- Carries the tank and pump of a bench chiller above its compressor: about 8 kg when full, estimated.
- Datum: x back from the unit's front face, y left from the middle, z up from the bench.
- A 2 mm drip tray lies on it at z 185. Four tank posts stand on the tray, with M4 threads from below at x 74 and 316, y ±96. The tray's 30 mm sump dips through at (162, 62).
- Compressor: top at z 178.5.
- Front wall: rear face x 31.5, M4 screws at y ±35, z 196. A pipe in 16 mm foam crosses it at y 62, z 200.
- Rear panel: 1.2 mm side flanges, inner faces y ±108.4, with M5 studs at (x, z) (342, 197), (342, 221). Lifting puts 525 N up on each pair, at x 388.
- Rising behind the tank: a 24 mm lagged line at (340, -58), a 4 mm line at (351, -90), a 2 mm line at (340, -76.5), cables at (337, 86).
- Cables also run under the shelf, on three self-clinching tie mounts in 5.4 mm holes at (300, 84), (195, 88) and (310, -20).
- 2,000 needed yearly.

Two loads set this shelf: the full tank pressing down, and the handle pulling up at the rear. Both go into side walls 46 mm high, folded up from a 1.5 mm galvanised sheet. The walls stiffen the long edges and leave 8.5 mm above the centre of the upper stud.

The lifting moment puts 525 × 46 / 24 = 1,006 N on a stud, and 1,040 N with its share of the lift. Even without help from the rear panel's flange, the holes see 1,040 / (5 × 1.5) = 139 MPa.

The front flange is only 90 mm wide. A full-width one would stand in the way of the lagged pipe, whose foam starts at y 54. At the back a notch 190 wide and 28 deep stays open to the rear, so lines and cables enter from behind instead of being threaded through holes.

The sump has a 34 mm hole, 2 mm clear all round. The underside passes 5 mm above the compressor. Laser and brake make all this without a special tool.

The part in FreeCAD (millimetres):

```python
"""Shelf. x and y run as in the unit; z = 0 is the sheet's upper face, 185 above the bench."""

import FreeCAD as App
import Part
from FreeCAD import Vector
from math import sqrt

UP = Vector(0, 0, 1)
FORE = Vector(-1, 0, 0)
AFT = Vector(1, 0, 0)
LEFT = Vector(0, 1, 0)
SIDES = (-1, 1)
M4_CLEAR = 4.5
M4_CLINCH = 5.4
DEPTH = 360
HALF = 112.5
FRONT = 30
SKIN, SHEET, REAR_T = 1, 1.5, 1.2
PLAY = 0.2  # a side, between folded pieces that nest
INNER = HALF - SKIN - PLAY
REAR = DEPTH - 1
REAR_HALF = INNER - SHEET - PLAY
SHELF, SHELF_HALF, SHELF_SCREW_Y = 185, REAR_HALF - REAR_T - PLAY, 35
BRACKET_STUDS = [(342, 197), (342, 221)]
SHELF_TIES = {"bay": (300, 84, AFT), "side": (195, 88, AFT), "across": (310, -20, LEFT)}  # x, y and the bundle's way
GLASS_Y = 62
TANK_X = 195
TRAY_X = (46, 328)
SUMP_D = 30
POSTS = [(a * 121, b * 96) for a in SIDES for b in SIDES]
OVERFLOW = (162, GLASS_Y)


def holes(d, *points):
    """Round holes at (x, y) through the flat sheet."""
    return [Part.makeCylinder(d / 2, 3 * SHEET, Vector(x, y, -2 * SHEET), UP) for x, y in points]


def side_holes(d, *points):
    """Holes at (x, z) through both sides of the part."""
    return [Part.makeCylinder(d / 2, 2 * HALF, Vector(x, -HALF, z), LEFT) for x, z in points]


def flange(middle, out, up, length, height, t):
    """A square bend with its leg; middle lies on the sharp outer corner. The outer radius is 2 t."""
    r = 2 * t
    along = out.cross(up)
    start = middle - along * (length / 2)

    def point(x, y):
        return start + out * x + up * y

    k, m = r / sqrt(2), (r - t) / sqrt(2)
    profile = Part.Wire([
        Part.Arc(point(0, r), point(k - r, r - k), point(-r, 0)).toShape(),
        Part.makeLine(point(-r, 0), point(-r, t)),
        Part.Arc(point(-r, t), point(m - r, r - m), point(-t, r)).toShape(),
        Part.makeLine(point(-t, r), point(-t, height)),
        Part.makeLine(point(-t, height), point(0, height)),
        Part.makeLine(point(0, height), point(0, r)),
    ])
    return Part.Face(profile).extrude(along * length)


nose, end, notch, half, tab = FRONT + 3 * SHEET, REAR - 6, TRAY_X[1] - 3, SHELF_HALF - 2 * SHEET, 45

outline = [(nose, -tab), (nose + 2, -tab), (nose + 2, -half), (end, -half),
           (end, half), (nose + 2, half), (nose + 2, tab), (nose, tab), (nose, -tab)]
sheet = Part.Face(Part.makePolygon([Vector(x, y, 0) for x, y in outline])).extrude(UP * -SHEET)

opening = Part.makeBox(2 * (end - notch), 190, 3 * SHEET, Vector(notch, -95, -2 * SHEET))
opening = opening.makeFillet(5, [e for e in opening.Edges if e.BoundBox.ZLength > SHEET])

cuts = [opening]
cuts += holes(M4_CLEAR, *[(TANK_X + x, y) for x, y in POSTS])
cuts += holes(M4_CLINCH, *[tie[:2] for tie in SHELF_TIES.values()])
cuts += holes(SUMP_D + 4, OVERFLOW)
sheet = sheet.cut(cuts)

flanges = [flange(Vector(FRONT + SHEET, 0, -SHEET), FORE, UP, 2 * tab, 21, SHEET)]
for s in SIDES:
    flanges.append(flange(Vector((nose + 2 + end) / 2, s * SHELF_HALF, -SHEET), LEFT * s, UP,
                          end - nose - 2, 46, SHEET))
shelf = sheet.multiFuse(flanges).removeSplitter()

cuts = side_holes(5.5, *[(x, z - SHELF) for x, z in BRACKET_STUDS])
for s in SIDES:
    cuts.append(Part.makeCylinder(M4_CLINCH / 2, 3 * SHEET, Vector(FRONT, s * SHELF_SCREW_Y, 11), AFT))
shelf = shelf.cut(cuts)

result = shelf
Part.show(result)
```
